Each motor in a small four-rotor aircraft drives its rotor through one gear pair. Design the small gear.

Heights count downward from the motor's front face.

1. Motor shaft: 1.0 mm plain steel, ending at 4.3 mm.
2. Mating wheel: nylon, 55 teeth, module 0.4, 20 degree pressure angle, profile shift -0.35. Its teeth lie from 2.0 to 4.1 mm.
3. Axes are parallel and 13 mm apart; the ratio is 5.5 : 1.
4. During assembly the gear, already on the shaft, passes through a 5.5 mm hole. The pod's floor lies at 4.8 mm.
5. Peak torque 1.2 mN m, at up to 36,000 rpm under load. It runs dry and should be quiet.
6. 200,000 a year, at 5 to 35 °C.

The ratio and the 55-tooth wheel call for ten teeth. I mould them in acetal, which runs dry and quietly against nylon and gives small teeth cheaply in number at 200,000 a year.

So few teeth would be cut thin at the root, so I shift the profile by +0.35. This matches the wheel's -0.35 and keeps the centres at 13 mm. The outside becomes 5.0 mm, which passes the 5.5 mm hole.

The face is 2.9 mm wide, from 1.4 mm to the shaft's end at 4.3 mm. It overlaps the wheel on both sides, so small errors in height cost no contact.

Tooth force is 1.2/2 = 0.6 N. Over 2.1 mm that gives about 0.6/(2.1 x 0.4 x 0.2) = 3.6 MPa, which is low for acetal.

The bore is 0.97 mm, a press fit, flared at both ends. If creep leaves only 10 MPa of pressure, it still holds about 7 mN m at a friction of 0.2.

The part in OpenSCAD (millimetres):

```openscad
// Pinion. z = 0 is its lower end, flush with the shaft's end 4.3 mm below the motor's front face; z runs up toward the motor.

$fn = 96;

MODULE = 0.4;
PINION_TEETH = 10;
SHIFT = 0.35;
BACKLASH = 0.12;
PINION_W = 2.9;
MOTOR_SHAFT = 1;
PRESS = 0.03;

STEPS = 8;  // facets between two neighbouring points of a flank
eps = 0.01;

function polar(r, degrees) = [r * cos(degrees), r * sin(degrees)];

function turn(p, a) = [p.x * cos(a) - p.y * sin(a), p.x * sin(a) + p.y * cos(a)];

function involute(a) = tan(a) - a * PI / 180;

// Slope at the start of the cubic through four points, from its chords' slopes d and lengths h.
function end_slope(d, h) =
    let (a = (d[1] - d[0]) / (h[0] + h[1]),
         b = (d[2] - d[1]) / (h[1] + h[2]))
    d[0] - h[0] * a + h[0] * (h[0] + h[1]) * (b - a) / (h[0] + h[1] + h[2]);

// A smooth cubic spline through five points.
function spline(p) =
    let (h = [for (i = [0:3]) norm(p[i + 1] - p[i])],
         d = [for (i = [0:3]) (p[i + 1] - p[i]) / h[i]],
         first = end_slope([d[0], d[1], d[2]], [h[0], h[1], h[2]]),
         last = end_slope([d[3], d[2], d[1]], [h[3], h[2], h[1]]),
         b1 = 2 * (h[0] + h[1]),
         b2 = 2 * (h[1] + h[2]),
         b3 = 2 * (h[2] + h[3]),
         r1 = 3 * (h[1] * d[0] + h[0] * d[1]) - h[1] * first,
         r2 = 3 * (h[2] * d[1] + h[1] * d[2]),
         r3 = 3 * (h[3] * d[2] + h[2] * d[3]) - h[2] * last,
         middle = (r2 - r1 * h[2] / b1 - r3 * h[1] / b3)
                / (b2 - h[2] * h[0] / b1 - h[1] * h[3] / b3),
         m = [first, (r1 - h[0] * middle) / b1, middle, (r3 - h[3] * middle) / b3, last])
    [
        for (i = [0:3], j = [0:STEPS - 1])
            let (s = j / STEPS)
            p[i] * (1 + 2 * s) * pow(1 - s, 2)
                + m[i] * h[i] * s * pow(1 - s, 2)
                + p[i + 1] * s * s * (3 - 2 * s)
                + m[i + 1] * h[i] * s * s * (s - 1),
        p[4]
    ];

// Involute teeth of 20 degrees, one of them on +x.
module gear_outline(teeth, shift) {
    pitch = MODULE * teeth / 2;
    angle = 20;
    base = pitch * cos(angle);
    tip = pitch + MODULE * (1 + shift) - 0.05;
    root = pitch - MODULE * (1.25 - shift);
    start = max(base, root);
    function half(r) = 180 / PI * (
        (MODULE * (PI / 2 + 2 * shift * tan(angle)) - BACKLASH / 2) / (2 * pitch)
        + involute(angle) - involute(acos(min(base / r, 1))));

    radii = [root, for (t = [0.15, 0.4, 0.7, 1]) start + (tip - start) * t];
    flank = spline([for (r = radii) polar(r, half(r))]);
    n = len(flank);
    tooth = [
        for (p = flank) [p.x, -p.y],
        for (i = [n - 1:-1:0]) flank[i]
    ];
    polygon([for (k = [0:teeth - 1], p = tooth) turn(p, 360 * k / teeth)]);
}

module shaft_bore(d, low, high) {
    rotate_extrude()
        polygon([
            [0, low - eps],
            [d / 2 + 0.2, low - eps],
            [d / 2 + 0.2, low],
            [d / 2, low + 0.3],
            [d / 2, high - 0.3],
            [d / 2 + 0.2, high],
            [d / 2 + 0.2, high + eps],
            [0, high + eps]
        ]);
}

module pinion() {
    difference() {
        linear_extrude(height = PINION_W)
            gear_outline(PINION_TEETH, SHIFT);
        shaft_bore(MOTOR_SHAFT - PRESS, 0, PINION_W);
    }
}

pinion();
```
